Sand and stones settle in the suction box of a dredging pump, and must be raked and flushed out after a job. This plate closes the box's rear and carries a removable cover.

- The space to close is 72.8 mm high, and 250 wide over the side walls, which end against the plate's inner face. Floor, roof and side walls are welded to the plate round its edge.
- The opening should be as large as the cover's seating allows, and at least 180 x 40.
- Cover: 8 mm thick, on a gasket that is 3.2 mm when fitted. It needs at least 8 mm of seating all round.
- Its screws are M8 x 25, put in from behind; nobody can reach a nut inside.
- With the inlet clogged at 8 m of depth, 0.18 MPa presses inward.
- 60 a year.

With no access for nuts, the threads must be in the plate, and that sets its thickness. 10 mm of S235 gives an M8 screw eight turns. The 25 mm screws pass 11.2 mm of cover and gasket, and so come out inside by about 4.

The window is 196 x 46 mm with 10 mm corners. It leaves 13 mm above and below, enough for the gasket's seat and the edge welds, and 27 mm at each end. The four threads lie in those wider ends, at 111 mm from the middle and 18 above and below it, so none narrows the opening.

Outside pressure pushes the cover onto its seat, so the screws only have to squeeze the gasket. Plate and window are laser-cut in one go, then the holes are tapped.

The part in CadQuery (millimetres):

```python
"""Duct back."""

from math import cos, radians, tan
import cadquery as cq

SIDES = (-1, 1)  # left, right
SHEET = 5
PLATE = 8  # the box's roof
AUGER = (-815, 202)
HOOD_R = 130
HOOD_FLOOR = AUGER[1] - HOOD_R
DUCT = [(190, -600), (125, -420)]  # half width and x: where the walls turn in, and where they end
ROOF_AT, PUMP_TILT = (-490, 172), 10
BACK_T = 10
CLEANOUT = (196, 46)
CLEANOUT_BOLT = (111, 18)


def roof_under(x):
    return ROOF_AT[1] - PLATE / cos(radians(PUMP_TILT)) - (x - ROOF_AT[0]) * tan(radians(PUMP_TILT))


BACK_Z = (HOOD_FLOOR + SHEET, roof_under(DUCT[1][1] + BACK_T))
BACK = (2 * DUCT[1][0], BACK_Z[1] - BACK_Z[0])
CLEANOUT_BOLTS = [(s * CLEANOUT_BOLT[0], t * CLEANOUT_BOLT[1]) for s in SIDES for t in SIDES]

cleanout = cq.Workplane("XY").rect(*CLEANOUT).extrude(BACK_T).edges("|Z").fillet(10)

result = (
    cq.Workplane("XY")
    .rect(*BACK)
    .pushPoints(CLEANOUT_BOLTS)
    .circle(8 / 2)
    .extrude(BACK_T)
    .cut(cleanout)
)
```
